Forearm tube, 150 a year. It links the roll shaft at a robot's elbow to the fork that holds the wrist. All distances are forward from the elbow axis.

At the rear, the roll shaft offers a spigot of 66.06 mm from 56 to 106, with four M5 threads at 67, at 45° to the arm's plane. At the front, a flange with a 72 mm bore has to sit from 205 to 237, for good. The fork is bolted against that flange and has a 72 mm bore, 4.5 mm deep, by which it wants to be centred; it must come off cold for service. A motor of 40 mm square, about 53 mm over its corners, reaches back into the tube as far as 126, and a cable with a spare loop lies behind it.

The rear end sees 76 N m of bending, and 50 N m of torque if the roll axis hits its stop. There is coolant mist around it.

A motor of 53 mm over its corners has to fit inside, and a 66 mm spigot at the rear. Drawn 6061 tube of 76.2 × 63.5 mm suits both and can stay at its stock diameter; only the ends are turned. Bending where the bore is 66 mm gives 76,000 / 19,000 = 4 N/mm², so strength isn't the issue.

The rear bore is 66 mm for 50 mm, up to a step that sets the length. Warmed, it shrinks onto the spigot with 0.06 mm of interference. Four countersunk M5 screws only secure it.

The front has two diameters. The flange's seat is 72.08 mm, shrunk and then secured by two 6 mm cross pins, whose holes are reamed through both pieces. Beyond it a 4 mm long pilot of 71.97 mm centres the fork with a sliding fit, so the fork comes off without heat. The tube is anodised, with its fits masked.

The part in CadQuery (millimetres):

```python
"""Tube. Drawn along Z, with z = 0 on the elbow axis and forward as -Z; its x lies in the arm's plane. It is shrunk onto the roll shaft up to its inner step; its front end centres the fork."""

import math

import cadquery as cq

FOREARM = 495
SLIP = 0.03
UNDER = 0.02
LEAD_IN = 0.5
TUBE_D, TUBE_BORE, TUBE_REAR, TUBE_SPIGOT, TUBE_SEAT, TUBE_SEAT_L, TUBE_SCREW_X = 76.2, 63.5, -56, 66, 72, 32, -67
TUBE_SCREW_ANGLES = (45, 135, 225, 315)
TUBE_SPIGOT_L = 50
FLANGE_SHRINK = 0.08
TUBE_FLANGE = (82, 86, 10)
TUBE_PILOT = 4
TUBE_PIN = (6, 10)
FORK_REAR = 290
CLEARANCE = {3: 3.4, 4: 4.5, 5: 5.5, 6: 6.6, 8: 9}


def turned(*profile):
    """A revolve about Z of corners (diameter, z)."""
    points = [(d / 2, z) for d, z in profile]
    return cq.Workplane("XZ").polyline(points).close().revolve(360, (0, 0, 0), (0, 1, 0))


def countersunk(body, plane, m, depth):
    return (
        body.copyWorkplane(cq.Workplane(plane))
        .pushPoints([(0, 0)])
        .cskHole(CLEARANCE[m], 2.24 * m, 90, depth=depth)
    )


def tube_screw_seats(d):
    seats = []
    for a in TUBE_SCREW_ANGLES:
        x, y = math.cos(math.radians(a)), math.sin(math.radians(a))
        seats.append(cq.Plane(origin=(d / 2 * x, d / 2 * y, TUBE_SCREW_X), xDir=(0, 0, 1), normal=(x, y, 0)))
    return seats


shoulder, seat, pilot, step = FORK_REAR - FOREARM, TUBE_SEAT + FLANGE_SHRINK, TUBE_SEAT - SLIP, TUBE_REAR - TUBE_SPIGOT_L
face = shoulder - TUBE_SEAT_L

tube = turned(
    (TUBE_BORE, face - TUBE_PILOT),
    (pilot, face - TUBE_PILOT),
    (pilot, face),
    (seat, face + 1),
    (seat, shoulder),
    (TUBE_D, shoulder),
    (TUBE_D, TUBE_REAR),
    (TUBE_SPIGOT, TUBE_REAR),
    (TUBE_SPIGOT, step),
    (TUBE_BORE, step),
)

# Lead-ins: both edges of the rear end, and the outer edge of the front end
tube = tube.faces(">Z").edges("%CIRCLE").chamfer(LEAD_IN)
tube = tube.faces("<Z").edges("%CIRCLE").edges(cq.selectors.RadiusNthSelector(-1)).chamfer(LEAD_IN)

for plane in tube_screw_seats(TUBE_D):
    tube = countersunk(tube, plane, 5, 7)

# Pin holes on both sides of the tube's flange
pins = (
    cq.Workplane("XZ", origin=(0, 0, face + TUBE_SEAT_L / 2))
    .circle((TUBE_PIN[0] - UNDER) / 2)
    .extrude(TUBE_FLANGE[1] / 2, both=True)
)
tube = tube.cut(pins)

result = tube
```
